Installers tighten return cables in a power shelf directly above live copper at 53.5 V. A dropped screw must not reach it. Datum: x middle, y back from the front, z up from the underside; mm.
- Live bars span x -128 to 86 from y 108 back; their bolt heads reach z 110.4. The shelf's top is open above them as far back as y 257, and they run on beneath the steel behind that.
- Above them, earthed bolts come down to z 113.6 at y 146. The return clamps and their ledge end at y 157.
- In front is a steel plate: rear face y 101, top edge z 141.
- Four hexagonal insulators, 14 across flats, are screwed to that plate with M5 at x -146, -66, 0 and 76, z 132.
- It has to insulate and must not feed a fire.
- 3,000 a year.

Only 3.2 is free between the live bolt heads and the earthed bolts above. A flat 1 mm sheet at z 112 to 113 fits, with 1.6 below and 0.6 above. Polycarbonate of grade V0 insulates, doesn't feed a fire and takes the knock of a dropped tool.

The roof covers x -160 to 100, well past the live bars on both sides, and runs back to y 257, as far as the top is open. That is 100 behind the return ledge, so what slips off there lands on the sheet. It need not lie still: a roof that ended at y 200 in a flat, free edge would catch it too, but would leave the live bars behind it bare under the open top for another 57, where a screw that rolls or bounces off the edge can reach them. For the same reason the rear edge is turned up 10, to z 122. Held only at the front, 1 mm sheet of this length sags about 5 at the rear, more than the 1.6 below it, so it comes to rest on live bolt heads there. It still insulates them, and the turned-up edge still stops a screw.

At the front the sheet turns up against the steel plate to z 141. Four 5.5 holes let the insulators' screws through, and the insulators clamp it, so it needs no fasteners of its own.

It is cut on a steel-rule die, which is cheap for plain outlines, and bent hot over a form. The corners of the turned-up rear edge are rounded 3.

The model, in CadQuery:

```python
"""Shield."""

import cadquery as cq

CARRIER_T = 2
CLEAR = {3: 3.4, 4: 4.5, 5: 5.5, 6: 6.6, 8: 9}
CARRIER_Y = 99
CARRIER_TOP = 141
SHIELD_XS, SHIELD_END, SHIELD_Z, SHIELD_LIP, SHIELD_T, SHIELD_R = (-160, 100), 257, 112, 10, 1, 3
SPACER_XS = (-146, -66, 0, 76)
SPACER_Z = 132

SPACER_SCREWS = [(x, SPACER_Z) for x in SPACER_XS]


def holes(places, d, reach=7):
    return (
        cq.Workplane("XZ", origin=(0, CARRIER_Y, 0))
        .pushPoints(places)
        .circle(d / 2)
        .extrude(reach, both=True)
    )


# Roofs the live bars as far back as the shelf's top is open; the insulators clamp it
# Its rear edge is turned up, so that a screw can't roll off onto the bars behind
y, z = CARRIER_Y + CARRIER_T, SHIELD_Z
bend = 2 * SHIELD_T  # outside radius; the inside radius is the sheet's thickness
shield = (
    cq.Workplane("YZ", origin=(SHIELD_XS[0], 0, 0))
    .moveTo(y, CARRIER_TOP)
    .lineTo(y, z + bend)
    .tangentArcPoint((y + bend, z), relative=False)
    .lineTo(SHIELD_END - bend, z)
    .tangentArcPoint((SHIELD_END, z + bend), relative=False)
    .lineTo(SHIELD_END, z + SHIELD_LIP)
    .lineTo(SHIELD_END - SHIELD_T, z + SHIELD_LIP)
    .lineTo(SHIELD_END - SHIELD_T, z + bend)
    .tangentArcPoint((SHIELD_END - bend, z + SHIELD_T), relative=False)
    .lineTo(y + bend, z + SHIELD_T)
    .tangentArcPoint((y + SHIELD_T, z + bend), relative=False)
    .lineTo(y + SHIELD_T, CARRIER_TOP)
    .close()
    .extrude(SHIELD_XS[1] - SHIELD_XS[0])
    .edges("|Y")
    .edges(">Y")
    .fillet(SHIELD_R)
    .cut(holes(SPACER_SCREWS, CLEAR[5]))
)

result = shield
```
